Wear blocks are needed between a kart pulley's sliding half and its aluminium cam. Each pulley has six, so 300,000 a year. Three face each way round the axis, toward opposite ramps of the cam.

Each block stands on a flat seat, centred 34.5 mm from the pulley's axis. Measure from the line under its crest, which is 10 mm above the seat and points along the radius. A peg, 4.58 mm across at the foot, 4.50 at the tip and 3.4 mm high, stands 3.8 mm in front of that line. Behind the line a wall leans back, from 0.1 mm at the seat to 2.1 mm at its top, 8.5 mm up.

The cam's ramp is a helix of 160 mm lead, between 31.6 and 38.5 mm radius at its narrow end. It falls away in front of the crest, and at rest overlaps the block for 6.6 mm. Load is 360 N square to the ramp before friction, with dry sliding in dust.

Dry sliding on aluminium, in these numbers, suits injection-moulded PA6.

A helix is steeper near the axis, so a flat wear face would touch along one edge only. This face twists with the ramp, from about 40° at its inner end to 33° at its outer end. It is 9 mm long along the crest and covers the ramp's width at rest. At rest the contact is about 7.2 × 8.2 mm, so 360 N gives about 6 MPa.

One block can't serve both ways round. Turned to face the other way, its 33° end lies inward, about 7° out at each end, and it touches along one edge. So the block comes in two hands, mirror images with the same foot and hole, 150,000 a year of each. In the program, `hand` is 1 for the three that face anticlockwise, seen from the cam, and -1 for the three that face clockwise.

Either hand fits every peg, so a groove marks the end that belongs outward. It is 3 mm high, about 1.5 mm wide and 0.6 mm deep, and a block on the wrong peg turns it toward the axis. It is open at the foot, so it leaves the mould the same way as the ends.

The back leans 2.2 mm to follow the wall, about 0.1 mm clear of it. The peg takes the sideways push first, about 210 N or 13 MPa in shear, and the wall backs the block once it gives by that much. A blind hole, 4.5 mm at its mouth and 3.7 mm deep, presses onto the peg with 0.08 mm of interference and leaves 0.3 mm above the tip, so the block sits down on its seat. The hole has the peg's slight taper, and the ends have 1° of draft.

The part in CadQuery (millimetres):

```python
"""Button."""

from math import pi, radians, tan
import cadquery as cq

button_r = 34.5
button_l = 9
button_h = 10
button_front, button_back = 9.5, -2.2  # from its crest
peg_d, peg_h, peg_y = 4.5, 3.4, 3.8
lead = 160
hand = 1  # 1 faces anticlockwise, seen from the cam; -1 is its mirror image, and faces clockwise
mark_r, mark_h, mark_y = 0.8, 3, 7  # a groove up the outer end, open at the foot, tells the hands apart


def button_roof(x):
    """A button's top at x along its crest, as (y, z): the wear face twists as the cam's ramp does."""
    inner, outer = (lead / (2 * pi * (button_r + side * button_l / 2)) for side in (-1, 1))
    slope = (inner + outer) / 2 + hand * (outer - inner) * x / button_l
    return [(button_front, button_h - slope * button_front), (0, button_h), (button_back, button_h - 0.5)]


sections = [
    cq.Workplane("YZ", origin=(x, 0, 0))
    .polyline([(0, 0), (button_front - 0.2, 0), *button_roof(x)])
    .close()
    .val()
    for x in (-button_l, button_l)
]
button = cq.Workplane(obj=cq.Solid.makeLoft(sections, True))

top = button_l / 2
bottom = top - button_h * tan(radians(1))
ends = (
    cq.Workplane("XZ")
    .polyline([(-bottom, 0), (bottom, 0), (top, button_h), (-top, button_h)])
    .close()
    .extrude(2 * button_front, both=True)
)
button = button.intersect(ends)

peg = cq.Solid.makeCone(
    peg_d / 2, peg_d / 2 - (peg_h + 0.3) / 90, peg_h + 0.3, pnt=cq.Vector(0, peg_y, 0)
)
mark = cq.Solid.makeCone(
    mark_r, mark_r - 0.1, mark_h, pnt=cq.Vector(hand * button_l / 2, mark_y, 0)
)
result = button.cut(cq.Workplane(obj=peg)).cut(cq.Workplane(obj=mark))
```
